- Upright insulation along half the rear edge of a 300 °C plate, 4 m long and fixed at its middle. Two a table, 40 a year; one pattern should fit both halves.
- Datum: x from the table's middle, y from its centreline, z from the pan's floor. The half ends at x 1987.
- The plate's core has its rear face at y 555, moving to 559 when hot, and its underside at z 58. A rim overhangs at z 88, or 85 with the jacks right down.
- Heater heads stick out to y 570 at z 75. Each, with its flange, is 44 wide and 22 high. Cold centres: 54, 184 and 314 either side of x 0, 780 and 1560. They grow outward 7 mm a metre and are drawn out rearward.
- Their leads drop behind the board, in front of a pan flange at y 598. Screw ends reach in through the flange to y 593.5, at x 50, 1000 and 1950 and z 10. The leads return beneath the board at x 0, 780 and 1560, in ways 70 wide and 25 high.
- Lifting slings, 50 wide, are pulled out under the core at x 390 and 1170.

This board keeps heat in at the rear edge and still lets heaters, leads and slings past. Ceramic fibre board stands the 300 °C, and routing suits 40 a year. All notches go straight through, so the same board turned round fits the other half.

It is 20 thick, from y 567 to 587. That leaves 8 to the hot core and 11 behind for the leads, or 6.5 at the three screw ends. At 85 high it touches the rim only when the jacks are right down.

Each heater has a notch 60 wide, centred where its head stands at half heat. The 44 head then has 8 a side, and the outermost needs 6.6. The notches are 32 deep, which puts their floor 5 below the core's underside, so a sling slides out too.

The sling notches are 150 wide. At 70 they would clear the webbing, but leave tongues of board only 7 to 15 wide beside the heater notches, and these would break off. Corners have a radius of 8.

The part in build123d (millimetres):

```python
"""Rear insulation, the half from x 0 to 1987.

x is the brief's. Here y is height from the board's middle, which stands at the brief's z 42.5,
and z is thickness from its middle, at the brief's y 577, pointing to the table's front.
"""

import math
from build123d import *

LENGTH = 4000
TOP_Z = 835
PLATE_T = 50
PLATE_Z = TOP_Z - PLATE_T
ZONES, ZONE_PITCH = 5, 780
ZONE_X = [(i - (ZONES - 1) / 2) * ZONE_PITCH for i in range(ZONES)]
SLING_X = [x + ZONE_PITCH / 2 for x in ZONE_X[:-1]]  # webbing slings lift the platen, in ways between the zones
SLING_NOTCH = (70, 32)
GROWTH = 0.007  # of the plate from cold to 300 C: 14 at each end
ZONE_ELEMENTS = 6
ELEMENT_DEPTH = 33
ELEMENT_PITCH, ELEMENT_Z = ZONE_PITCH / ZONE_ELEMENTS, TOP_Z - ELEMENT_DEPTH
FLANGE_SCREW_X = 22
BOARD_T, BOARD_SETBACK, EDGE_BOARD_H = 25, 13, 85
NOTCH_R = 8
FRONT_BOARD_L = LENGTH / 2 - BOARD_SETBACK
REAR_BOARD_T, HEAD_NOTCH, REAR_SLING_NOTCH = 20, 60, 150  # the elements' leads lie behind this board, on the pan
LEAD_WAY_W = 70
CUT = Mode.SUBTRACT


def slab(w, h, z0, z1, at=((0, 0),), r=0, mode=Mode.ADD):
    """Rectangular pads or pockets between two levels."""
    with BuildSketch(Plane.XY.offset(z0)) as outline:
        with Locations(*at):
            RectangleRounded(w, h, r) if r else Rectangle(w, h)
    extrude(outline.sketch, z1 - z0, mode=mode)


def grid(dx, dy, nx, ny, x=0, y=0):
    return [(x + (i - (nx - 1) / 2) * dx, y + (j - (ny - 1) / 2) * dy) for i in range(nx) for j in range(ny)]


def each_zone(places):
    return [(zone + x, y) for zone in ZONE_X for x, y in places]


ELEMENTS = grid(ELEMENT_PITCH, 0, ZONE_ELEMENTS, 1, y=ELEMENT_Z - PLATE_Z)
ELEMENT_BORES, FLANGE_FIXINGS = each_zone(ELEMENTS), each_zone([(x - math.copysign(FLANGE_SCREW_X, x), z) for x, z in ELEMENTS])

t, depth = REAR_BOARD_T / 2, 2 * SLING_NOTCH[1]
heads = [round((bore + screw) / 2 * (1 + GROWTH / 2)) for (bore, _), (screw, _) in zip(ELEMENT_BORES, FLANGE_FIXINGS)]
with BuildPart() as p:
    slab(FRONT_BOARD_L, EDGE_BOARD_H, -t, t, [(FRONT_BOARD_L / 2, 0)])
    for width, places in ((HEAD_NOTCH, heads), (REAR_SLING_NOTCH, SLING_X)):
        slab(width, depth, -t, t, [(x, EDGE_BOARD_H / 2) for x in places if x > 0], NOTCH_R, CUT)
    slab(LEAD_WAY_W, 2 * BOARD_T, -t, t, [(x, -EDGE_BOARD_H / 2) for x in ZONE_X if x >= 0], NOTCH_R, CUT)

result = p.part
```
